We need a wheel for a six-wheeled rover that drives on grass, soil and stones. At its rated point the drive turns 63 rpm with 0.9 N m. I want at least 0.35 m/s and 12 N of push from that. The torque can peak at 2.5 N m, and a single wheel may carry 75 N.

It sits on a 12 mm hexagon, 23 mm long, whose inner end is the datum. Two set screws stand 0.4 mm out of one flat, at 4.5 and 10.5 mm. The outer end is tapped M4, for a 12 mm screw with two washers, 20 × 1 mm each; the thread is 8 mm deep. Fixed screw heads lie 1.35 mm inboard of the datum, so nothing may pass it. Sun, mud and rain; 120 a year.

Speed asks for at least 106 mm of diameter and push allows 150 at most. I take 128 mm, which gives 0.42 m/s and 14 N.

At this number I print it in PETG, flat on its outer face. Twenty tread blocks, 4 mm high with 4.5 mm gaps, bite into the soil. They start 2.5 mm above the printer's plate and there reach 3 mm out level over air, so they are printed on support, which is broken off afterwards. Four 32 mm and four 18 mm holes take out material and leave a rim 9 mm deep under the tread.

The width of 26 mm follows from the hub: a hexagonal pocket 23 mm deep and a 3 mm web for the screw, which then holds in 7 mm of thread. The pocket is 12.3 mm across flats. At 2.5 N m its flats see a peak of about 5 MPa, which the plastic bears. A slot beside one flat gives the set screws room and shuts them in. The web is printed solid, because the screw clamps it.

CAD program (build123d, mm):

```python
"""Wheel. z = 0 is the inner face."""

from build123d import *

M4_CLEAR = 4.5
FLAT_AT = 2.4
WHEEL_D = 128
WHEEL_W = 26
TREAD_BLOCKS, TREAD_DEPTH, TREAD_GAP, TREAD_BACK = 20, 4, 4.5, 2.5
LARGE_HOLE_D, LARGE_HOLE_R, SMALL_HOLE_D, SMALL_HOLE_R = 32, 35, 18, 42
DIMPLE_D, DIMPLE_R, DIMPLE_DEEP = 2.5, 23, 1.5
WHEEL_CHAMFER, WHEEL_EDGE_R = 1, 2.5
HEX_AF = 12
HEX_PLAY = 0.3
COUPLING_L = 23
SET_SCREW_D = 3
SET_SCREW_L = 4
ON_FLOOR = (Align.CENTER, Align.CENTER, Align.MIN)

with BuildPart() as part:
    with BuildSketch():
        Circle(WHEEL_D / 2 - TREAD_DEPTH)
        with PolarLocations(LARGE_HOLE_R, 4):
            Circle(LARGE_HOLE_D / 2, mode=Mode.SUBTRACT)
        with PolarLocations(SMALL_HOLE_R, 4, start_angle=45):
            Circle(SMALL_HOLE_D / 2, mode=Mode.SUBTRACT)
    extrude(amount=WHEEL_W)
    fillet(part.faces().sort_by(Axis.Z)[-1].outer_wire().edges(), WHEEL_EDGE_R)
    chamfer([edge for mouth in part.faces().sort_by(Axis.Z)[-1].inner_wires() for edge in mouth.edges()], WHEEL_CHAMFER)
    with BuildPart() as tread:  # the blocks stand back from the outer face
        Cylinder(WHEEL_D / 2, WHEEL_W - TREAD_BACK, align=ON_FLOOR)
        chamfer(tread.edges().filter_by(GeomType.CIRCLE), WHEEL_CHAMFER)
        with BuildSketch():
            Circle(WHEEL_D / 2 - TREAD_DEPTH)
            with PolarLocations(WHEEL_D / 2, TREAD_BLOCKS):
                Rectangle(3 * TREAD_DEPTH, TREAD_GAP)
        extrude(amount=WHEEL_W, mode=Mode.SUBTRACT)
    with Locations((0, 0, WHEEL_W)):
        Hole(M4_CLEAR / 2)
        with PolarLocations(DIMPLE_R, 4, start_angle=45):
            Hole(DIMPLE_D / 2, DIMPLE_DEEP)
    with BuildSketch():  # the hexagon carries the torque, and the slot shuts the set screws in
        RegularPolygon((HEX_AF + HEX_PLAY) / 2, 6, major_radius=False)
        Rectangle(SET_SCREW_D + 0.8, FLAT_AT + SET_SCREW_L + 0.5, align=(Align.CENTER, Align.MIN))
    extrude(amount=COUPLING_L, mode=Mode.SUBTRACT)
    chamfer(part.faces().sort_by(Axis.Z)[0].inner_wires().sort_by(SortBy.LENGTH)[0].edges(), 0.4)

result = part.part
```
